A tracked robot's hull has two upright side plates and needs a floor and two end walls that keep out water and take scrapes from stair edges. It must come off for overhaul.

Datum: middle of the hull, heights from the side plates' lower edge.
- Side plates: 6 thick, outer faces at y ±140, ends at x ±333, lower corners rounded 30, top at 123.
- Deck: 2 above the side plates, on a foam gasket that also has to seal on the end walls' top edges.
- M3 threads in their edges at y ±137: below at x ±57, ±170 and ±285; in the ends at heights 50 and 110.
- Electronics tray, about 1 kg: M3 spacers at x ±172, y ±82.
- A carrying handle on each end: M6 at y ±72, height 103, with a backing plate inside. 300 N upward, 57 mm out.
- No more than 5 mm below the side plates.
- 20 a year.

One sheet does all three walls. Separate end walls would add a seam at each lower corner, just where the hull scrapes and stands in water.

The sheet is 5052, 2 mm thick. Both ends are rolled up to an inside radius of 30, which matches the side plates and is 15 times the thickness, so the metal bends without cracking. The flat blank is about 889 × 280 and weighs 1.3 kg. It is laser-cut, so its holes need no punching tool. Only the eight M3 holes in the end walls wait until it is rolled, and are then marked off from the side plates and drilled: a bend radius 1 mm out moves them by about 0.4, and the screws have 0.2 to spare.

Clearance holes of 3.4 follow the threads in the side plates, at most 115 apart along the bottom, to press the sealed seam evenly. The handles' 6.6 holes pass their screws to the backing plate, which spreads the 300 N. Four more holes of 3.4 take the tray's screws. The seam closes none of these eight, so the tray's screw heads are set in sealing threadlocker and the handles' ends are bedded in flange sealant. The pan stands only its own 2 mm below the sides.

CAD program (CadQuery, mm):

```python
"""Belly pan. It comes off with the tray for overhaul; its seam is closed with non-setting flange sealant. z = 0 is the ground, 40 below the side plates' lower edge."""

import cadquery as cq


def corners(x, y):
    return [(x, y), (-x, y), (-x, -y), (x, -y)]


THREADS = {2.5: (0.45, 2.05, 2.9), 3: (0.5, 2.5, 3.4), 4: (0.7, 3.3, 4.5), 5: (0.8, 4.2, 5.5), 6: (1, 5, 6.6), 8: (1.25, 6.8, 9), 14: (1.5, 12.5, 14.5)}
HULL_W, SIDE_T = 280, 6
HULL_L = 670
HULL_LOW = 38
HULL_TOP = 165
HULL_R = 30
PAN_T = 2
GASKET_GAP = 2
SIDE_TOP = HULL_TOP - GASKET_GAP
PAN_SCREW_X, PAN_END_SCREW_Z = (-285, -170, -57, 57, 170, 285), (90, 150)
HANDLE_W = 144
HANDLE_Z = 143
TRAY = (360, 180)
TRAY_FEET = corners(TRAY[0] / 2 - 8, TRAY[1] / 2 - 8)


def trough(length, low, radius):
    """A block up to the pan's rim, rounded along its two lower edges."""
    return (
        cq.Workplane("XY", origin=(0, 0, low))
        .box(length, HULL_W, SIDE_TOP - low, centered=(True, True, False))
        .faces("<Z")
        .edges("|Y")
        .fillet(radius)
    )


def floor_holes(points, size):
    return cq.Workplane("XY", origin=(0, 0, HULL_LOW)).pushPoints(points).circle(THREADS[size][2] / 2).extrude(PAN_T)


def end_holes(points, size):
    """Holes at (y, z) through both ends."""
    return cq.Workplane("YZ").pushPoints(points).circle(THREADS[size][2] / 2).extrude(HULL_L / 2, both=True)


screw_y = (HULL_W - SIDE_T) / 2
pan_screws = [(x, s * screw_y) for s in (-1, 1) for x in PAN_SCREW_X]
pan_end_screws = [(s * screw_y, z) for s in (-1, 1) for z in PAN_END_SCREW_Z]
handle_screws = [(s * HANDLE_W / 2, HANDLE_Z) for s in (-1, 1)]

pan = (
    trough(HULL_L, HULL_LOW, HULL_R + PAN_T)
    .cut(trough(HULL_L - 2 * PAN_T, HULL_LOW + PAN_T, HULL_R))
    .cut(floor_holes(pan_screws + TRAY_FEET, 3))
    .cut(end_holes(pan_end_screws, 3))
    .cut(end_holes(handle_screws, 6))
)

result = pan
```
